On top of a mast sit a belt drive, a brake and an encoder that must be kept from dust and hands. This part forms the front, roof and back of their cover. Lengths are from the machine's turning axis, heights from the mast's top.
- A base plate inside the cover reaches from -162 to 167 mm and is 20 mm thick.
- The brake reaches forward to 166 mm, and the encoder up to 187 mm.
- Two flat side pieces, 2 mm thick, will close the ends and carry all the screws. Outside to outside they stand 230 mm apart.
- The whole cover lifts straight off for service, by one person on a ladder.
- It carries no load but a knock.

Front, roof and back are one strip of 2 mm DC01, laser-cut and bent twice. That leaves no seam across the top, and only the two side edges to weld.

The strip is 226 mm wide, so the two 2 mm sides bring it to 230. From back to front it measures 335 mm outside. The inner faces then lie at -163 and 168 mm, 1 mm from the base plate at each end and 2 mm from the brake. That is close enough for the plate to locate the cover and loose enough to lift it.

It is 250 mm high, which leaves 61 mm over the encoder. The inner bend radius equals the sheet's thickness. There are no holes, because the screws go through the sides.

The model, in build123d:

```python
"""Head cover, drawn on its side: x runs forward from the machine's turning axis, y up from the mast's top, and z (UP here) across, from one side piece's inner face."""

from build123d import *

COVER_T, COVER_R = 2, 2  # sheet of all covers, and its inner bend radius
UP = (0, 0, 1)
HEAD_REAR, HEAD_FRONT, HEAD_W, HEAD_H = -165, 170, 230, 250


def folded(corners, thickness, radius):
    """The section of a bent sheet; corners run along its inside and turn left."""
    ways = [(Vector(b) - Vector(a)).normalized() for a, b in zip(corners, corners[1:])]
    outs = [Vector(w.Y, -w.X) for w in ways]
    mitres = [outs[0], *((a + b) / (1 + a.dot(b)) for a, b in zip(outs, outs[1:])), outs[-1]]
    outside = [Vector(p) + m * thickness for p, m in zip(corners, mitres)]
    with BuildSketch() as section:
        with BuildLine():
            FilletPolyline(*corners, radius=radius)
            FilletPolyline(*outside, radius=radius + thickness)
            Line(corners[0], outside[0])
            Line(corners[-1], outside[-1])
        make_face()
    return section.sketch


HEAD_FOLD = [(HEAD_FRONT - COVER_T, 0), (HEAD_FRONT - COVER_T, HEAD_H - COVER_T), (HEAD_REAR + COVER_T, HEAD_H - COVER_T), (HEAD_REAR + COVER_T, 0)]

with BuildPart() as cover:
    extrude(folded(HEAD_FOLD, COVER_T, COVER_R), HEAD_W - 2 * COVER_T, dir=UP)

result = cover.part
```
